A floor robot of 4.1 kg needs a tread for its two drive wheels. It has to pull the robot over door sills of 18 mm and leave no marks on wood or tile.

The hub is ABS, 20 wide, 58 across at its middle and 57.6 at both edges. The axle runs 35 above the floor. Measured from the wheel's centre, housing and gear case leave a room 72.6 across and from 11.2 inboard to 11 outboard.

Each wheel carries up to 25 N and drives with up to 1.1 N m, in both directions. Dust, hair and damp floors are normal. We need 120,000 a year.

The axle height sets the outside at 70. TPU resists wear and bonds to ABS when moulded over it, so the tyre goes straight onto the hub, with no glue and no way to creep round.

A smooth tread would have to climb a sill by friction alone. Twenty lugs, 3.5 deep, hook its edge instead. They run right across the 20 mm width, so they catch wherever the edge meets them. Each is 5.5 wide, half the 11 mm pitch, which leaves gaps as wide as the lugs for the edge to enter.

At the peak, 1.1 N m / 35 mm = 31 N. If one lug takes it all, its root of about 106 mm² sees 0.3 MPa in shear.

Under the lugs a closed band 2.5 thick ties them together. The mould parts through the middle of the tread, so the lugs narrow slightly toward both sides. Their outer ends are bevelled.

The model, in build123d:

```python
"""Tyre. Deep lugs right across the tread hook the edge of a sill."""

from build123d import *

DRAFT = 1
WHEEL_D = 70
RIM_D = 58
WHEEL_W = 20
LUGS, LUG_DEPTH, LUG_WIDTH = 20, 3.5, 5.5


def slab(x0, x1, y0, y1, r=0):
    with BuildSketch() as s:
        with Locations(((x0 + x1) / 2, (y0 + y1) / 2)):
            if r:
                RectangleRounded(abs(x1 - x0), abs(y1 - y0), r)
            else:
                Rectangle(abs(x1 - x0), abs(y1 - y0))
    return s.sketch


def outline(*corners):
    """A polygon; a third number rounds that corner."""
    if sum(a[0] * b[1] - a[1] * b[0] for a, b in zip(corners, corners[1:] + corners[:1])) < 0:
        corners = corners[::-1]
    with BuildSketch() as s:
        Polygon(*[c[:2] for c in corners], align=None)
        for c in corners:
            if len(c) > 2:
                fillet(s.vertices().sort_by_distance((*c[:2], 0))[0], c[2])
    return s.sketch


def drafted(sketch, z0, z1, draft=DRAFT):
    """The faces of a sketch, or of a list of sketches, as solids from height z0 to z1, growing slimmer toward z1."""
    solids = []
    for face in [f for s in (sketch if isinstance(sketch, list) else [sketch]) for f in s.faces()]:
        face = face if face.normal_at().Z > 0 else -face
        way = (0, 0, abs(z1 - z0))
        solid = Solid.extrude_taper(face, way, draft) if draft else Solid.extrude(face, way)
        solids.append(Pos(0, 0, z0) * (solid if z1 > z0 else solid.mirror(Plane.XY)))
    return solids


def turned(*corners, arc=360, start=0, at=(0, 0)):
    """A profile (radius, z) revolved about an upright axis."""
    face = Plane.XZ * outline(*corners).face()
    return Pos(*at) * Rot(0, 0, start) * Solid.revolve(face, arc, Axis.Z)


r, w, base = WHEEL_D / 2, WHEEL_W / 2, WHEEL_D / 2 - LUG_DEPTH
with BuildPart() as p:
    add(turned((RIM_D / 2, 0), (RIM_D / 2 - 0.2, -w), (base - 0.15, -w), (base, 0), (base - 0.15, w), (RIM_D / 2 - 0.2, w)))
    for side in (1, -1):
        lug = turned((base - 1, 0), (r, 0), (r - 0.15, side * (w - 1)), (r - 1, side * w), (base - 1, side * w)) & drafted(slab(0, r + 2, -LUG_WIDTH / 2, LUG_WIDTH / 2), 0, side * w)[0]
        add([Rot(0, 0, 360 * k / LUGS) * lug for k in range(LUGS)])

result = p.part
```
